A frameless motor drives the propeller of an underwater vehicle directly. Its ring-shaped rotor is far larger than the shaft, and this part connects them.

- Rotor: 90 mm bore, 100 mm long, 3.7 kg. It is bonded on and must sit at a set place along the shaft.
- Shaft: 38 mm, with a key 10 mm wide and 56 mm long that stands 3 mm proud. A 46 mm shoulder lies 4 mm beyond the rotor's aft end. A spacer presses from the other end, level with the rotor's forward end.
- Torque: 60 Nm steady, 110 Nm peak, both ways, at 400 rpm.
- Runs in oil. Weight in the tail must be balanced by foam, so keep it low.
- Yearly need: 6.

The gap between a 38 mm shaft and a 90 mm rotor is filled by one thick sleeve. In 6061-T6 it weighs about 1.5 kg; in steel it would be over 4 kg, all of it in the tail.

It is turned with an 89.95 mm outside, which leaves a thin film for the bond. At 110 Nm the bond sees 2,440 N over 28,000 mm², under 0.1 MPa. A flange 100 mm across and 4 mm thick stops the rotor at its place and fills the room up to the shaft's shoulder.

The keyway is 10 mm wide and 3.3 mm deep, broached right through because the bore is open at both ends. The key's straight 46 mm press on it with 110 / 0.019 = 5.8 kN, or 5,800 / (3 × 46) = 42 MPa, well below the alloy's yield of about 240 MPa.

The part in FreeCAD (millimetres):

```python
"""Rotor carrier. z runs aft along the shaft, and the rotor's forward end is at z = 50."""

import FreeCAD as App
import Part
from FreeCAD import Vector

ROTOR_BORE = 90
ROTOR_FROM = 50
ROTOR_TO = 150
CARRIER_BORE = 38


def face_of(points):
    return Part.Face(Part.makePolygon(points + points[:1]))


def chamfered(profile):
    """(diameter, z, chamfer) corners as (radius, z) points."""
    corners, points = [Vector(p[0] / 2, p[1], 0) for p in profile], []
    for k, (corner, given) in enumerate(zip(corners, profile)):
        sides = (corners[k - 1], corners[(k + 1) % len(corners)])
        points += [corner + (side - corner).normalize() * given[2] for side in sides] if len(given) > 2 else [corner]
    return [(p.x, p.y) for p in points]


def half_section(profile):
    return face_of([Vector(r, 0, z) for r, z in chamfered(profile)])


ROTOR_KEY = (56, 10, 8)
ROTOR_KEYWAY = CARRIER_BORE / 2 + 3.3
ROTOR_CARRIER = [
    (CARRIER_BORE, ROTOR_FROM, 0.5), (ROTOR_BORE - 0.05, ROTOR_FROM, 1), (ROTOR_BORE - 0.05, ROTOR_TO),
    (100, ROTOR_TO, 0.5), (100, ROTOR_TO + 4, 0.5), (CARRIER_BORE, ROTOR_TO + 4, 1),
]

carrier = half_section(ROTOR_CARRIER).revolve(Vector(0, 0, 0), Vector(0, 0, 1), 360)
keyway = Part.makeBox(ROTOR_KEYWAY, ROTOR_KEY[1], 200, Vector(0, -ROTOR_KEY[1] / 2, ROTOR_FROM))

result = carrier.cut(keyway)
Part.show(result)
```
